In a toy robot, one of these on each end of the drive axle moves a push rod that swings an arm. Distances run outward from the motor case's side face.

- Axle: 2.0 mm steel, knurled where this part sits.
- Push rod: ABS, 2.0 mm thick, lying from 0.3 to 2.3 mm. Its ring goes round this part; the ring's bore follows your size and its wall is 1.1 mm. The rod needs a stroke of 2 mm each way and must not slide off outward.
- A cover leaves 7.35 mm of radius round the axle, out to 4.25 mm.
- The wheel's hub, 4.4 mm across, begins at 6.6 mm and pushes this part home.
- The part also limits the axle's end play against the case, to about 0.2 mm each way.
- The two on one axle must stand 180 degrees apart, set by the assembly press.
- Rod force up to 8 N, about 455 rpm, greased once. 400,000 a year.

The ring slides on this part at every turn, so it is acetal, which runs well against ABS. The stroke sets the throw at 2 mm.

The track is 7.6 mm across. With the bore off centre that leaves 0.8 mm on the thin side, the least I want round a press fit, and the ring still sweeps only 7.0 mm of the 7.35 available. The thick side would sink, so a slot cores it out and leaves walls of about 0.9 mm to the track and 1.3 mm to the bore. That is not enough: between bore, slot and track a lump nearly 3 mm thick remains on each side, and the track can sink there. Before the mould is made, each lump needs a blind hole 1.2 mm across and 2.3 mm deep from the inner face, its centre 1.2 mm from the axle's toward the slot and 2.2 mm to the side; that leaves about 0.9 mm round it.

The inner face stands 0.2 mm off the case and takes the axle's thrust. The track is 2.3 mm long. A flange 9.2 mm across keeps the rod on, and because it is off centre too, the nest of the press can hold the part's angle by it. A 4.4 mm hub then reaches to the wheel.

The bore is 1.985 mm; the rod's 8 N at 2 mm asks only 16 N mm of the knurl. The mould parts at the flange, so the track has no seam.

The part in OpenSCAD (millimetres):

```openscad
/* Eccentric. Its face bears on the case and locates the axle; its flange keeps the rod on, and clocks it in the nest of the press.
z = 0 is that face, 0.2 outside the case's side face, and z runs outward; HUB_X, CASE_HALF and ROD_X are measured from the motor's middle. */

$fn = 96;

LEAD_IN = 0.3;  // chamfer of bores, pins and shafts
PRESS = 0.015;  // interference under a knurl, whose crests stand another 0.1 proud all round and bite into the bore
RUN = 0.2;  // clearance on a diameter, and the float of what runs between two faces
AXLE_D = 2;
HUB_D = 4.4;
HUB_X = 14.6;  // where the hubs of eccentric and wheel meet
CASE_HALF = 8;
THROW = 2;
ECCENTRIC_D = 7.6;
ROD_X = 8.3;
ROD_THICKNESS = 2;

track = ROD_X + ROD_THICKNESS - CASE_HALF;
flange_d = 9.2;
flange = 1.2;
top = HUB_X - CASE_HALF - RUN;
slot_length = 4;
slot_width = 2.4;
taper = 1;  // draft, in degrees
eps = 0.01;

// A cylinder of radius r at z = 0 that narrows upwards by the draft, from z0 to z1.
module drafted(r, z0, z1) {
    translate([0, 0, z0])
        cylinder(r1 = r - z0 * tan(taper), r2 = r - z1 * tan(taper), h = z1 - z0);
}

module track_and_flange() {
    r = ECCENTRIC_D / 2;
    rotate_extrude()
        polygon([
            [0, 0],
            [r - LEAD_IN, 0],
            [r, LEAD_IN],
            [r, track],
            [flange_d / 2, track],
            [flange_d / 2, track + flange],
            [0, track + flange]
        ]);
}

module hub() {
    translate([0, 0, track + flange])
        drafted(HUB_D / 2, -eps, top - track - flange);
}

module slot() {
    hull()
        for (side = [-1, 1])
            translate([0, side * (slot_length - slot_width) / 2, 0])
                drafted(slot_width / 2, -eps, track);
}

module bore() {
    r = (AXLE_D - PRESS) / 2;
    translate([0, 0, -eps])
        cylinder(r = r, h = top + 2 * eps);
    translate([0, 0, -eps])
        cylinder(r1 = r + LEAD_IN + eps, r2 = r, h = LEAD_IN + eps);
}

difference() {
    union() {
        translate([THROW, 0, 0])
            track_and_flange();
        hub();
    }
    translate([THROW + 1.5, 0, 0])
        slot();
    bore();
}
```
